The moving iron of a relay rocks 2° on the top edge of an upright steel plate, 20 mm wide and 1.9 mm thick; its rear top edge is the hinge line and the datum. At each end of that edge a horn 3 mm wide and 3 mm high stands up. In front, a 10 mm magnet pole is centred at 13.5 mm, a brass stop rivet with a 2 mm shank belongs at 17.6 mm, and an insulated blade pack is held down by M2 screws at 5.6 and 12 mm whose ends stop 1.5 mm below the iron's top face. A spring pulls down with 4.3 N, 5 mm behind the hinge, through a loop of 0.55 mm wire with a 3.9 mm eye. The case ends 9 mm behind the hinge, and 200,000 a year are made.

The part has to carry flux, hold a thread and pivot, so I stamp it from 1.9 mm DC01 steel, then drill and tap two M2 holes and zinc plate it. The screws get 1.5 mm of thread and end 0.4 mm inside the underside, so they cannot touch the pole.

The plate is 20 mm wide and reaches 20.6 mm forward, 2.1 mm past the pole's edge. A 2 mm hole takes the stop rivet.

At the hinge, a notch in each side fits around a horn with 0.12 mm of play. The horns then locate the iron in both directions with no pin. The price is a neck 13.8 mm wide, the narrowest place for the flux.

Behind the hinge a tail 3 mm wide passes through the spring's eye. It narrows to 2.4 mm at 5 mm from the hinge, so the loop settles there and keeps its lever arm. The tail ends at 8 mm, inside the case.

The eye sets the tail's width. A tail of 3.4 by 1.9 mm would measure 3.895 mm across the corners, and the zinc would use up the 0.005 mm that is left. At 3 mm wide it measures 3.55 mm across the corners and leaves 0.35 mm; the 2.4 mm neck, 0.3 mm narrower on each side, still holds the loop.

The model, in CadQuery:

```python
"""Armature."""

import cadquery as cq

YOKE_T = 1.9
YOKE_W = 20
HORN_W = 3
ARM_T, ARM_FRONT, ARM_BACK, ARM_PLAY = 1.9, -20.6, 2.2, 0.12
PIP_Y = -17.6
PIP_D = 2
FIXING_YS = (-12, -5.6)
M2 = 2
SPRING_ARM = 5
TAIL_W, NECK_W, TAIL_END = 3, 2.4, 3  # the tail's corners pass through the spring's 3.9 eye
NECK_L, NECK_MOUTH = 1, 2.4
SCREW_SPOTS = [(0, y) for y in FIXING_YS]
ARM_HOLES = [(0, PIP_Y, PIP_D)]


def mirrored(half):
    return half + [(-x, y, r) for x, y, r in reversed(half)]


def plate(corners, holes, thickness):
    """A flat stamping from its corners, each (x, y, radius), and its holes, each (x, y, diameter)."""
    piece = cq.Workplane("XY").polyline([(x, y) for x, y, _ in corners]).close().extrude(thickness)
    for x, y, r in corners:
        if r:
            piece = piece.edges(cq.selectors.NearestToPointSelector((x, y, thickness / 2))).fillet(r)
    for x, y, d in holes:
        piece = piece.faces(">Z").workplane(origin=(0, 0, 0)).pushPoints([(x, y)]).hole(d)
    return piece


def spring_neck(width, y):
    """One side of the neck that a loop of the spring lies in, and of the head that keeps it there."""
    return [(width / 2, y + NECK_L / 2, 0.8), (TAIL_W / 2, y + NECK_MOUTH / 2, 0.8), (TAIL_W / 2, y + TAIL_END, 0.8)]


def armature_edge():
    """A notch in each side of the tail keeps the spring's loop on its lever arm."""
    side, notch = YOKE_W / 2, YOKE_W / 2 - HORN_W - ARM_PLAY
    return mirrored([(side, ARM_FRONT, 3), (side, -YOKE_T - ARM_PLAY, 0.8), (notch, -YOKE_T - ARM_PLAY, 0.2),
                     (notch, ARM_PLAY, 0.2), (side, ARM_PLAY, 0.8), (side, ARM_BACK, 0.8),
                     (TAIL_W / 2, ARM_BACK, 0.8), (TAIL_W / 2, SPRING_ARM - NECK_MOUTH / 2, 0.8),
                     (NECK_W / 2, SPRING_ARM - NECK_L / 2, 0.8), *spring_neck(NECK_W, SPRING_ARM)])


armature = (
    plate(armature_edge(), ARM_HOLES, ARM_T)
    .faces(">Z").workplane(origin=(0, 0, 0))
    .pushPoints(SCREW_SPOTS)
    .hole(M2)
)

result = armature
```
